Two parts of a harmonic reducer have to sit true to its output flange, and this piece centres them: the thin toothed cup and the ring that clamps it. It must also close the flange's centre, so that grease in the cup can't reach the robot arm. Taking the flange's seating face as datum, the flange has a 10 mm bore reaching 7 mm down, where it opens into a recess that must stay free. Above the datum the cup's hub has an 11 mm bore up to 2.4 mm, and the clamp ring has the same bore from there to 7.1 mm. The top 3 mm of that is kept for a customer's bearing. No torque passes through the piece. 3,000 are wanted each year.

A solid stepped plug does both jobs. Its shank is 10.02 mm across, a 0.02 mm press in the flange, which holds it and stops the grease without a seal. It is 6.5 mm long, so it ends 0.5 mm short of the recess.

The head is 10.995 mm across. That leaves 0.005 mm of play in cup and ring, enough to assemble them by hand and still keep the cup close to centre. It stands 4.1 mm high: through the 2.4 mm hub and 1.7 mm into the clamp ring, with exactly 3 mm left above for the bearing.

With no torque to carry, C45 will do. It is turned from bar, and both diameters are ground in one holding, because any offset between them would go straight into the tooth mesh. A relief under the shoulder lets the wheel run out. The top is dished, and the piece is blackened.

CAD program (FreeCAD, mm):

```python
"""Centre boss. Centres cup and clamp ring, and shuts the grease in. Its shoulder is at z = 0."""

from math import radians, tan
import FreeCAD as App
import Part
from FreeCAD import Vector

EDGE = 0.3  # chamfer on rims, pilots and seats
UNDERCUT = 0.3  # depth of the grinding relief under the shoulder
DRILL_POINT = 140
RELIEF_W = 1
CENTRE_D = 11
BOSS_H, BOSS_PLAY = 4.1, 0.005
BOSS_DISH_D, BOSS_DISH_H, BOSS_DIMPLE_D = 9.5, 0.6, 5
BOSS_SEAT_D, BOSS_SHANK_L, BOSS_PRESS = 10, 6.5, 0.02


def point_height(d):
    """The height of a drill's point."""
    return d / 2 / tan(radians(DRILL_POINT / 2))


def half_section(*corners):
    """A face to revolve, from (radius, z) corners."""
    points = [Vector(r, 0, z) for r, z in corners]
    return Part.Face(Part.makePolygon(points + points[:1]))


boss_r = (CENTRE_D - BOSS_PLAY) / 2
shank_r = (BOSS_SEAT_D + BOSS_PRESS) / 2
relief_r = BOSS_SEAT_D / 2 - UNDERCUT
floor_z = BOSS_H - BOSS_DISH_H

section = half_section(
    # shank
    (0, -BOSS_SHANK_L),
    (shank_r - EDGE, -BOSS_SHANK_L),
    (shank_r, -BOSS_SHANK_L + EDGE),
    # grinding relief
    (shank_r, -RELIEF_W),
    (relief_r, -RELIEF_W),
    (relief_r, 0),
    # boss
    (boss_r, 0),
    (boss_r, BOSS_H - EDGE),
    (boss_r - EDGE, BOSS_H),
    # dish and dimple
    (BOSS_DISH_D / 2, BOSS_H),
    (BOSS_DISH_D / 2, floor_z),
    (BOSS_DIMPLE_D / 2, floor_z),
    (0, floor_z - point_height(BOSS_DIMPLE_D)),
)
boss = section.revolve(Vector(0, 0, 0), Vector(0, 0, 1), 360)

result = boss
Part.show(result)
```
